The heading sensor needs a holder on the ROV's lower deck. Twelve a year.

The sensor weighs 0.75 kg. It has a domed end 100 mm in diameter and a cylindrical body of 70, which lies level. The body can be held between 40 and 85 mm from the dome's centre. The dome must stay at least 5 mm off the deck.

The deck is a 20 mm plastic panel with two 6.6 mm holes, 40 mm apart, square to the sensor's axis and centred under it. M6 screws come up through them and stand 13 mm out of the top. The crew must be able to turn the sensor to set its level, then lock it. No magnetic material near it, please, and it all sits in sea water.

A slit ring lets the crew turn the sensor and lock it with one screw. Acetal is non-magnetic, doesn't corrode and is springy enough to close the slit. The clamp is routed from 20 mm sheet, well within the 45 mm of body that is free.

The bore is 70 with an 8 mm wall. Its axis lies 60 mm above the deck, so the 100 mm dome clears it by 10. The foot is 60 wide, with two M6 threads 40 apart and 17 deep for the 13 mm of screw; 9 mm of plastic remains between their core holes and the bore.

Opposite the foot, two 14 mm ears stand either side of a 6 mm slit. An M6 screw passes one ear with clearance and threads into the other. It is of A4 stainless, since plain steel would pull the heading off and rust. Its 14 mm of thread suits a soft material. Radii of 5 mm ease the corners where ring, ears and foot meet.

The model, in FreeCAD:

```python
"""Compass clamp. The origin lies on the bore's axis, midway through the sheet; y points up, and the deck is at y = -60."""

import math
import FreeCAD as App
import Part
from FreeCAD import Vector

COMPASS_CLAMP = dict(
    bore=70,
    wall=8,
    reach=60,  # from the bore's axis to the foot
    foot=60,
    thick=20,
    pitch=40,
    rows=(0,),
    screw=6,
    depth=17,
)
EAR_GAP, EAR_T, PINCH_UP, CLAMP_FILLET = 6, 14, 8, 5
PITCH = {3: 0.5, 4: 0.7, 5: 0.8, 6: 1, 8: 1.25, 10: 1.5}
CLEAR = {3: 3.4, 4: 4.5, 5: 5.5, 6: 6.6, 8: 9, 10: 11}
STARBOARD = Vector(1, 0, 0)
ASTERN = Vector(0, -1, 0)
UP = Vector(0, 0, 1)
SIDES = (-1, 1)


def block(width, height, thick, y):
    """A box centred on x and z, from y upwards."""
    return Part.makeBox(width, height, thick, Vector(-width / 2, y, -thick / 2))


def disc(radius, thick):
    """A cylinder centred on the origin, with its seam at +y, where the slit goes."""
    return Part.makeCylinder(radius, thick, Vector(0, 0, -thick / 2)).rotated(Vector(), UP, 90)


def upright(shape):
    """The straight edges parallel to z."""
    return [e for e in shape.Edges if e.BoundBox.ZLength > 1 and e.BoundBox.XLength < 0.01 and e.BoundBox.YLength < 0.01]


def seat(point, way):
    """A place whose z axis points out of the work."""
    return App.Placement(point, App.Rotation(UP, way))


def drill(shape, places, diameter, depth):
    hole = Part.makeCylinder(diameter / 2, depth, Vector(0, 0, -depth))
    for place in places:
        shape = shape.cut(hole.transformed(place.toMatrix()))
    return shape


def tap(shape, places, size, depth):
    """A blind thread, with its core hole running on."""
    shape = drill(shape, places, size, depth)
    return drill(shape, places, size - PITCH[size], depth + 2.5 * PITCH[size])


def clamp_feet(clamp):
    return [seat(Vector(s * clamp["pitch"] / 2, -clamp["reach"], z), ASTERN) for s in SIDES for z in clamp["rows"]]


def pinch_seat(outer_r):
    return seat(Vector(EAR_GAP / 2 + EAR_T, outer_r + PINCH_UP, 0), STARBOARD)


def slit_ring(body, bore, outer_r, thick):
    """A ring on that body, slit between two ears at +y that an M6 screw draws together."""
    ears, top = EAR_GAP + 2 * EAR_T, outer_r + 2 * PINCH_UP
    lugs = block(ears, top, thick, 0)
    lugs = lugs.makeFillet(2, upright(lugs))
    ring = disc(outer_r, thick).multiFuse([body, lugs]).removeSplitter()
    corners = [
        e for e in upright(ring)
        if abs(math.hypot(e.CenterOfMass.x, e.CenterOfMass.y) - outer_r) < 0.01 and abs(e.CenterOfMass.y) > 1
    ]
    ring = ring.makeFillet(CLAMP_FILLET, corners)
    ring = ring.cut(disc(bore / 2, thick))
    ring = ring.cut(block(EAR_GAP, top, thick, 0))
    ring = drill(ring, [pinch_seat(outer_r)], 6, ears)  # M6
    return drill(ring, [pinch_seat(outer_r)], CLEAR[6], ears / 2)


clamp = COMPASS_CLAMP
turn = App.Placement(Vector(), App.Rotation(UP, 0))

foot = block(clamp["foot"], clamp["reach"], clamp["thick"], -clamp["reach"])
foot = foot.makeFillet(2, [e for e in upright(foot) if e.CenterOfMass.y < -clamp["reach"] + 0.01])

body = slit_ring(foot.transformed(turn.toMatrix()), clamp["bore"], clamp["bore"] / 2 + clamp["wall"], clamp["thick"])
body = tap(body, [turn * place for place in clamp_feet(clamp)], clamp["screw"], clamp["depth"])

result = body.removeSplitter()
Part.show(result)
```
